Outer wall of a powered wheelchair's chassis, joining rear wheel, front wheel, seat and a track's pivot.

Datum: rear axle; x forward, z up, floor at −254 mm.
- Hub motor on the outer face: 40 mm pilot, six M6 on a 224 mm circle from 0°.
- Track pivot bush, 28 mm outside: (−174, −46).
- Front wheel: M8 axle bolt (518, −178); bracket, M6 at (518, −68) and (518, −46).
- Seat pivot, M8: (30, 274).
- Frame bolts, M8: (−99.6, 128.5), (−80.4, 151.5), (35, 161), (65, 161), (380, 161), (410, 161).
- Fender, M5 from inboard, heads flush: (54, 294), (270, 191), (490, 69).
- Sensor, M5: (519.9, 16.5), (505.4, 23.2).
- Cables pass inboard through the plate: hub motor, 10 mm, near (143, 160); sensor, 4 mm, near (190, 170).
- Track cover 12 mm inboard of the motor's face, tyre 12 mm outboard.
- 480 N sideways at the floor when the front wheel is turned against a sill, with 400 N upward, 13 to 33 mm outboard of the outer face.
- One design for both sides; 120 a year.

Everything bolts to one plane, so this is a flat plate: 8 mm 6061, laser-cut, then drilled, tapped and countersunk. The track's bush is pressed in, so its hole is cut undersize and bored to 28 H7. The 12 mm to the track cover leaves 4 mm clear while nothing pushes the front wheel.

The front leg sets the thickness. It is 42 mm wide, and the sill's push bends it across the plate. About 155 mm above the floor, where it is 45 mm wide, the stress is (480 × 155 + 400 × 37) / (45 × 8²/6) = 186 MPa, even without help from the bracket. 6061-T6 yields near 240. A 60 mm radius leads the leg into the body, and no window is cut there.

The plate is strong enough, but not stiff enough alone. Pushed inboard, it bends below the front frame member, whose lower edge is 400 mm above the floor; beside the window it is 134 mm wide. At the track cover's foot, 210 mm above the floor, with the 400 N only 13 mm outboard, where it helps least, the moment is 480 × 210 − 400 × 17 = 94 000 N mm, and the plate gives (94 000 × 190²/2 + 480 × 190³/3) / (69 000 × 134 × 8³/12) = 7.1 mm. That is 3.1 mm more than the gap, so alone it would strike the cover. Five M5 threads therefore hold an aluminium angle, 30 × 20 × 3 mm and 225 mm long, on the outer face, its 30 mm side standing outboard along the rear edge. It runs from beside the front frame bolts down between window and sensor to just above the bracket. Its holes are evenly spaced, 11 mm from the heel, so turned end for end it serves the other side. M5 × 10 screws end 1 mm short of the plate's inner face.

The angle leans 17° from upright, which leaves 12 700 × cos³ 17° = 11 100 mm⁴ of its stiffness. Even if the screws let it slide on the plate, the two together are (11 100 + 5700) / 5700 = 2.9 times as stiff as the plate, which brings the 7.1 mm down to about 2.4 and leaves 1.6 mm clear. When the wheel is pushed outboard, the moment at the frame member is 480 × 400 + 400 × 37 = 206 800 N mm, and the angle's free edge bears up to 206 800 × cos² 17° × 19.9 / 16 800 = 224 MPa, so the angle is 6061-T6 too.

The sensor's cable leaves the sensor 19 mm off the plate and would meet the angle. The wiring's designer is asked to lead it over at 35 mm; the fender leaves 59 mm there.

Elsewhere ten windows with rounded corners save mass, six of them between the motor's screws. The one of 150 × 55 mm also lets the cables through. Seat pivot, axle bolt, motor, bracket, sensor and angle screw into threads in the plate, so no nuts stand in the track's way.

The fender holes are countersunk from both faces. Turned over, the same plate then serves the other side, and 2.3 mm of straight hole remains between the cones.

CAD program (CadQuery, mm):

```python
"""Side plate. x is forward and y up, from the floor under the rear axle: the brief's heights plus 254. z runs through the thickness."""

import math
import cadquery as cq

AXLE = (0, 254)
OMNI = (518, 76)
PIVOT = (-174, 208)  # the tracks swing about their drive pulleys
SEAT_PIVOT = (30, 528)  # so high that the chair, tilted fully with a 110 kg rider, stands on 10 degrees
SIDES = (-1, 1)
CLEAR = {3: 3.4, 4: 4.5, 5: 5.5, 6: 6.6, 8: 9}
HUB_PILOT = 40
HUB_SCREW_R = 112
LEVER_ANGLE = 150
FENDER_BOSSES = [(54, 548), (270, 445), (490, 323)]
BRACKET_SCREWS = (186, 208)
SIDE_T = 8
CORE_PITCH = 30
PITCH_MEMBER = ((-90, 394), -40)
MEMBERS = [PITCH_MEMBER, ((50, 415), 90), ((395, 415), 90)]
FRONT_SENSOR = ((538, 262), -25)
SENSOR_SCREWS = (20, 36)
STIFFENER_SCREWS = [(426 + 15 * k, 434 - 50 * k) for k in range(5)]  # M5, for the aluminium angle that keeps the plate off the track cover
STUB_BUSH = (25, 28, 11.5, 35, 1.5)  # outer pivot bearing: bore, outside, length, flange and its thickness


def polar(at, radius, angle):
    return at[0] + radius * math.cos(math.radians(angle)), at[1] + radius * math.sin(math.radians(angle))


def circle_of(count, radius, start=0, at=(0, 0)):
    return [polar(at, radius, start + 360 * k / count) for k in range(count)]


def outline(corners):
    """A closed wire through corners (x, y, radius)."""
    points = [cq.Vector(c[0], c[1]) for c in corners]
    wire = cq.Workplane("XY")
    for k, here in enumerate(points):
        size = corners[k][2]
        back, ahead = (points[k - 1] - here).normalized(), (points[(k + 1) % len(points)] - here).normalized()
        half = back.getAngle(ahead) / 2
        reach = size / math.tan(half)
        start, end = here + back * reach, here + ahead * reach
        middle = here + (back + ahead).normalized() * (size / math.sin(half) - size)
        wire = wire.lineTo(start.x, start.y) if k else wire.moveTo(start.x, start.y)
        wire = wire.threePointArc((middle.x, middle.y), (end.x, end.y))
    return wire.close()


def cores(member):
    return [polar(member[0], way * CORE_PITCH / 2, member[1] + 90) for way in SIDES]


FRONT_SENSOR_HOLES = [polar(FRONT_SENSOR[0], -back, FRONT_SENSOR[1]) for back in SENSOR_SCREWS]
STATOR_SCREWS = circle_of(6, HUB_SCREW_R, LEVER_ANGLE + 30, AXLE)
SIDE_M6 = STATOR_SCREWS + [(OMNI[0], z) for z in BRACKET_SCREWS]
MEMBER_CORES = [p for member in MEMBERS for p in cores(member)]

(x, z), (tail, level) = OMNI, PIVOT
plate = outline([(-40, 126, 30), (40, 126, 30), (126, 180, 30), (126, 355, 25), (255, 355, 40), (x - 21, 166, 60), (x - 21, z - 21, 20), (x + 21, z - 21, 20), (x + 21, 190, 40),
                 (552, 320, 40), (470, 440, 30), (280, 468, 60), (98, 468, 30), (73, 566, 16), (8, 552, 18), (-20, 470, 40), (-126, 410, 30),
                 (-126, level + 24, 5), (tail - 24, level + 24, 23.9), (tail - 24, level - 24, 23.9), (-126, level - 24, 5), (-110, 168, 20)]).extrude(SIDE_T)

for window in ([(95, 385, 12), (245, 385, 12), (245, 440, 12), (95, 440, 12)], [(285, 366, 10), (484, 218, 8), (345, 428, 12), (295, 428, 12)],
               [(-48, 376, 10), (10, 376, 10), (10, 425, 8), (-20, 430, 10), (-48, 410, 10)], [(18, 450, 8), (66, 450, 8), (52, 500, 8), (30, 500, 8)],
               *([(*polar(AXLE, r, a + turn), 10) for r, turn in ((38, -21), (104, -23), (104, 23), (38, 21))] for a in range(LEVER_ANGLE, LEVER_ANGLE + 360, 60))):
    plate = plate.cut(outline(window).extrude(SIDE_T))

plate = (
    plate.faces(">Z").workplane(origin=(0, 0, 0))
    .pushPoints([AXLE]).hole(HUB_PILOT + 0.2)
    .pushPoints([PIVOT]).hole(STUB_BUSH[1])
    .pushPoints(MEMBER_CORES).hole(CLEAR[8])
    .pushPoints([SEAT_PIVOT, OMNI]).hole(8)
    .pushPoints(SIDE_M6).hole(6)
    .pushPoints(FRONT_SENSOR_HOLES + STIFFENER_SCREWS).hole(5)
    .pushPoints(FENDER_BOSSES).cskHole(CLEAR[5], 11.2, 90)  # both faces, so that one plate serves either side
    .faces("<Z").workplane(origin=(0, 0, 0))
    .pushPoints([(bx, -bz) for bx, bz in FENDER_BOSSES]).cskHole(CLEAR[5], 11.2, 90)
)

result = plate
```
